Nine leads leave a motor through a round-ended slot, 36 × 13 mm, in a lid 1.5 mm thick, and must be sealed there to IP54 and kept off the metal edge, although their plugs are already on and cannot be threaded through small holes. From the slot's centre the leads lie on its long axis: 2.4 mm thick at −13.5, −9.7, −5.9, −2.1 and 13.5 mm, 1.3 mm at 1.4 and 4.2, and 1.4 mm at 7.0 and 9.8. Two pieces go into each motor, 10,000 a year, and service staff must be able to take them out and refit them by hand; some oil is about.

A closed grommet cannot pass the plugs, so it is split along the row of leads, and each half is laid against them from its own side. The shape is the same above and below the lid, so a half turned over is the other half, and one mould makes both. NBR stands oil and is soft enough to button in by hand.

Together the halves are 36.8 × 13.8 mm in a 36 × 13 slot, so the lid itself squeezes the split shut. The lead grooves are 12% smaller than the leads, to close on them.

The groove round the outside is 1.3 mm wide for the 1.5 mm lid, which nips the sheet. The lips overlap the slot's edge by 1.6 mm and are 2 mm thick. Their 40° slope makes them narrower than the slot at the tip, so they find their way in.

CAD program (build123d, mm):

```python
"""Grommet. One of two halves that are laid round the finished leads and buttoned into the lid, whose slot squeezes them shut; z = 0 is the middle of the lid."""

from build123d import *

LID_T = 1.5
GROMMET_L = 36
GROMMET_W = 13
GROMMET_LIP, GROMMET_LIP_T, GROMMET_LIP_SLOPE = 1.2, 2, 40
GROMMET_TIGHT, GROMMET_NIP, LEAD_SQUEEZE = 0.8, 0.1, 0.12
POWER_WIRE = 2.4
BRAKE_WIRE = 1.4
PTC_WIRE = 1.3
SIGNAL_WIRE = 2.4
LEADS = {  # place along the grommet's split, diameter of the lead
    "earth": (-13.5, POWER_WIRE), "W": (-9.7, POWER_WIRE), "V": (-5.9, POWER_WIRE), "U": (-2.1, POWER_WIRE), "PTC 1": (1.4, PTC_WIRE), "PTC 2": (4.2, PTC_WIRE),
    "brake +": (7, BRAKE_WIRE), "brake -": (9.8, BRAKE_WIRE), "resolver": (13.5, SIGNAL_WIRE)}

over, waist = GROMMET_TIGHT + 2 * GROMMET_LIP, LID_T / 2 - GROMMET_NIP
with BuildPart() as grommet:
    with BuildSketch():
        SlotOverall(GROMMET_L + GROMMET_TIGHT, GROMMET_W + GROMMET_TIGHT)
    extrude(amount=waist)
    with BuildSketch(Plane.XY.offset(waist)):
        SlotOverall(GROMMET_L + over, GROMMET_W + over)
    extrude(amount=GROMMET_LIP_T, taper=GROMMET_LIP_SLOPE)
    mirror(about=Plane.XY)
    for x, diameter in LEADS.values():
        with Locations((x, 0)):
            Hole((1 - LEAD_SQUEEZE) * diameter / 2)
    split(bisect_by=Plane.XZ, keep=Keep.BOTTOM)

result = grommet.part
```
